A lab coater for a fume hood needs the floor, front and rear of its 550 x 330 mm cabinet, 150 a year, to carry 44 kg and a 50 N hand on four feet, 48 mm across, at x ±222, y ±138 from the middle of the underside. End walls close it at x ±273, the deck's lips end at z 152, and a 12 mm steel base plate of 532 x 200 mm is screwed down at x 0 and ±235, y ±88. In front sit a 386 x 93 mm panel window (x 34, z 86.5), a 48 mm square controller in a 45 mm cut-out (-235, 106.5) and an 8 mm lamp (245, 96.5); the rear takes a C14 inlet (-215, 45), a 14 mm vacuum fitting (-225, 136), a power supply (45, 65) and two 126 x 106 mm service openings (x -110 and 185, z 75). The floor also takes an M4 earth stud (-180, 135), two 8 mm drain outlets (-186, -124 and 186, 124), two M4 screws of a heat sink (x -144 and -76, y 126), an M4 screw of the right end wall (256, -140) and an M3 screw of a cable chain (21, -143).

Floor and both long walls are one piece of 2 mm DC01, laser-cut, bent four times and powder-coated after welding. At 150 a year this needs no press tool. The ends stay open for the end walls, so every bend runs straight through the 546 mm length and no corner has to be formed.

With the hand over it, a foot bears about 44 x 9.81 / 4 + 50 = 158 N. The feet's rims end 14 mm from the base plate, so only a short strip of thin floor bends; the 12 mm plate stiffens the rest.

The walls are 151.5 mm high, which leaves 0.5 mm under the deck's lips. Above the panel window only 18.5 mm of front wall remains over a length of 386 mm. Its top edge is therefore turned in by 15 mm, which makes an angle of a strip that would otherwise give under a hand. The rear wall has the same flange.

The part in FreeCAD (millimetres):

```python
"""Tub."""

import FreeCAD as App
import Part
from FreeCAD import Vector

UP = Vector(0, 0, 1)
RIGHT = Vector(1, 0, 0)
FRONT = Vector(0, -1, 0)
CLEAR = {3: 3.4, 4: 4.5, 5: 5.5, 6: 6.6}
CLINCH_HOLE = {3: 4.2, 4: 5.4, 6: 8.7}
PLAY = 0.05
CAB_L = 550
CAB_W = 330
WALL = 2
WALL_H, RETURN = 151.5, 15
FEET = [(x, y) for x in (-222, 222) for y in (-138, 138)]
WINDOW_X, WINDOW_Z, WINDOW_L, WINDOW_H, REVEAL = 34, 86.5, 386, 93, 10
CONTROLLER_AT, CONTROLLER_CUT = (-235, 106.5), 45  # meter 48 cut-out
LAMP_AT, LAMP_HOLE = (245, 96.5), 8.2
INLET_AT = (-215, 45)
BULKHEAD_AT = (-225, 136)
BULKHEAD_HOLE = 14.2
SUPPLY_AT = (45, 65)
SUPPLY_HOLES = [(x, y) for x in (-52.5, 52.5) for y in (-38.5, 38.5)]
HATCHES_X = (-110, 185)
HATCH_Z = 75
HATCH = (126, 106, 8)
HATCH_SCREWS = [(x, y) for x in (-71, 71) for y in (-45, 45)]
SINK_AT = (-110, 126)
SINK_SCREWS = (-34, 34)
EARTH_AT = (-180, 135)
CLEAT_HOLE = CAB_L / 2 - WALL - HATCHES_X[1] - HATCH_SCREWS[-1][0]
CLEAT_FLOOR_Y = -140
DRAIN_OUTLETS = [(-186, -124), (186, 124)]
SPIGOT = (8, 16)
PANEL_T = 2
SLIDER_T = 12
SLIDER_TAIL_T = 8
CHAIN_END_X, CHAIN_FOOT_L = -18, 10
FLOOR_SCREWS = [(x, y) for x in (-235, 0, 235) for y in (-88, 88)]
INLET_CUT = (27.5, 32, 2)
INLET_SCREWS = (-20, 20)


def rounded(box, along, radius):
    """The box with its edges along a direction rounded."""
    return box.makeFillet(radius, [e for e in box.Edges if abs(e.Curve.Direction.dot(along)) > 0.9])


def window(at, length, height):
    """Block through an upright wall, centred on a place on the wall's rear face."""
    return Part.makeBox(length, WALL, height, at - Vector(length / 2, WALL, height / 2))


def drill(places, way, d, depth):
    return [Part.makeCylinder(d / 2, depth, at, way) for at in places]


def drill_floor(places, d):
    return drill([Vector(x, y, 0) for x, y in places], UP, d, WALL)


side = CAB_W / 2
length = CAB_L - 2 * WALL
CHAIN = Vector(WINDOW_X + CHAIN_END_X, -side + WALL + REVEAL + PANEL_T + SLIDER_T - SLIDER_TAIL_T / 2, 0)

# Sheet bent at a radius of its thickness
outside = Part.makeBox(length, CAB_W, WALL_H, Vector(-length / 2, -side, 0))
inside = Part.makeBox(length, CAB_W - 2 * WALL, WALL_H - 2 * WALL, Vector(-length / 2, WALL - side, WALL))
mouth = Part.makeBox(length, CAB_W - 2 * RETURN, WALL_H / 2, Vector(-length / 2, RETURN - side, WALL_H / 2))
tub = rounded(outside, RIGHT, 2 * WALL).cut(rounded(inside, RIGHT, WALL)).cut(mouth)

# front wall
y = WALL - side
cuts = [
    rounded(window(Vector(WINDOW_X, y, WINDOW_Z), WINDOW_L, WINDOW_H), FRONT, WALL),
    window(Vector(CONTROLLER_AT[0], y, CONTROLLER_AT[1]), CONTROLLER_CUT, CONTROLLER_CUT),
]
cuts += drill([Vector(LAMP_AT[0], y, LAMP_AT[1])], FRONT, LAMP_HOLE, WALL)

# rear wall
y = side
inlet = Vector(INLET_AT[0], y, INLET_AT[1])
cuts.append(rounded(window(inlet, INLET_CUT[0], INLET_CUT[1]), FRONT, INLET_CUT[2]))
cuts += drill([inlet + Vector(x, 0, 0) for x in INLET_SCREWS], FRONT, CLEAR[3], WALL)
cuts += drill([Vector(BULKHEAD_AT[0], y, BULKHEAD_AT[1])], FRONT, BULKHEAD_HOLE, WALL)
cuts += drill([Vector(SUPPLY_AT[0] + x, y, SUPPLY_AT[1] + z) for x, z in SUPPLY_HOLES], FRONT, CLEAR[3], WALL)
for hatch_x in HATCHES_X:
    hatch = Vector(hatch_x, y, HATCH_Z)
    cuts.append(rounded(window(hatch, HATCH[0], HATCH[1]), FRONT, HATCH[2]))
    cuts += drill([hatch + Vector(x, 0, z) for x, z in HATCH_SCREWS], FRONT, CLINCH_HOLE[4], WALL)

# floor
cuts += drill_floor(FEET, CLINCH_HOLE[6])
cuts += drill_floor([EARTH_AT], 4)
cuts += drill_floor(DRAIN_OUTLETS, SPIGOT[0] + 4 * PLAY)
cuts += drill_floor([(CAB_L / 2 - WALL - CLEAT_HOLE, CLEAT_FLOOR_Y)], CLEAR[4])
cuts += drill_floor([(CHAIN.x + CHAIN_FOOT_L / 2, CHAIN.y)], CLEAR[3])
cuts += drill_floor(FLOOR_SCREWS, CLEAR[6])
cuts += drill_floor([(SINK_AT[0] + x, SINK_AT[1]) for x in SINK_SCREWS], CLEAR[4])

result = tub.cut(cuts)
Part.show(result)
```
